An operator sets a machine's speed with this part, turning it 280 degrees between finger and thumb. It fits a potentiometer shaft of 6 mm diameter, 4.5 mm across its flat, with the flat on the last 12 mm. The shaft's end stands 13.1 mm out from a metal housing, which the part must not rub, and everything has to end within 20 mm of that housing. It should push on by hand tool, stay on without a screw and not slip. Indoor use; 1,500 a year.

Fine grips and a D-shaped bore in a part this small suit injection moulding, and 1,500 a year is enough for a simple tool. ABS is tough enough to be pressed onto the shaft.

The bore is 10.6 mm deep, so the shaft's end bottoms with the rim 2.5 mm off the housing. The knob is 14 mm long and ends 16.5 mm out. A tapered lead guides the shaft in; the last 4.5 mm is a D seat, 6.15 mm across, with four small ribs that each overlap the shaft by 0.1 mm. The ribs crush to fit, so the grip doesn't hang on a close bore tolerance.

Outside it is 11.5 mm in diameter with 24 shallow flutes for the fingers and a small step above the skirt. The sides have 1 degree of draft and the flutes taper too, so the knob leaves a mould that parts at the skirt's rim.

CAD program (build123d, mm):

```python
"""Knob. Z runs outward from its rim, which stands 2.5 mm off the housing's front.

BOARD_X, POT_X and KNOB_X count from the housing's back, 30 mm behind that front.
"""

import math
from build123d import *

BOARD_X = 6.5
BOARD_T = 1.6
POT_H = 10
SHAFT_D = 6
SHAFT_FLAT = 4.5
SHAFT_L = 25
POT_X = BOARD_X + BOARD_T + POT_H
KNOB_X, KNOB_D, KNOB_L, KNOB_SKIRT, KNOB_STEP, FLUTES = 32.5, 11.5, 14, 8, 0.3, 24
KNOB_BORE, CRUSH, CRUSH_R = 6.15, 0.1, 0.4  # four crush ribs grip the shaft
KNOB_DEPTH, KNOB_SEAT = POT_X + SHAFT_L - KNOB_X, 4.5
BELOW = (Align.CENTER, Align.CENTER, Align.MIN)


def d_section(diameter):
    with BuildSketch() as s:
        Circle(diameter / 2)
        with Locations((SHAFT_FLAT - SHAFT_D + diameter, 0)):
            Rectangle(diameter, diameter, mode=Mode.SUBTRACT)
    return s.sketch


def knob_bore():
    """A tapered lead, and the D seat with its ribs."""
    rib, flat = SHAFT_D / 2 - CRUSH + CRUSH_R, SHAFT_D - SHAFT_FLAT
    with BuildPart() as p:
        Cone(SHAFT_D / 2 + 0.3, SHAFT_D / 2 + 0.1, KNOB_DEPTH - KNOB_SEAT, align=BELOW)
        with BuildSketch():
            add(d_section(KNOB_BORE))
        extrude(amount=KNOB_DEPTH)
        fillet(p.edges().group_by(Axis.Z)[-1], 0.5)
        with Locations(*[(x, y, KNOB_DEPTH - KNOB_SEAT) for x, y in ((rib - flat, 0), (-rib, 0), (0, rib), (0, -rib))]):
            Cylinder(CRUSH_R, KNOB_SEAT, align=BELOW, mode=Mode.SUBTRACT)
    return p.part


draft = math.tan(math.radians(1))
with BuildPart() as p:
    for start, end, r in ((0, KNOB_SKIRT, KNOB_D / 2), (KNOB_SKIRT, KNOB_L, KNOB_D / 2 - KNOB_STEP)):
        with Locations((0, 0, start)):
            Cone(r, r - draft * (end - start), end - start, align=BELOW)
    fillet(p.edges().sort_by(Axis.Z)[-1], 0.8)
    with PolarLocations(KNOB_D / 2, FLUTES, 180 / FLUTES):
        Cone(0.3, 0.65, KNOB_L, align=BELOW, mode=Mode.SUBTRACT)
    add(knob_bore(), mode=Mode.SUBTRACT)

result = p.part
```
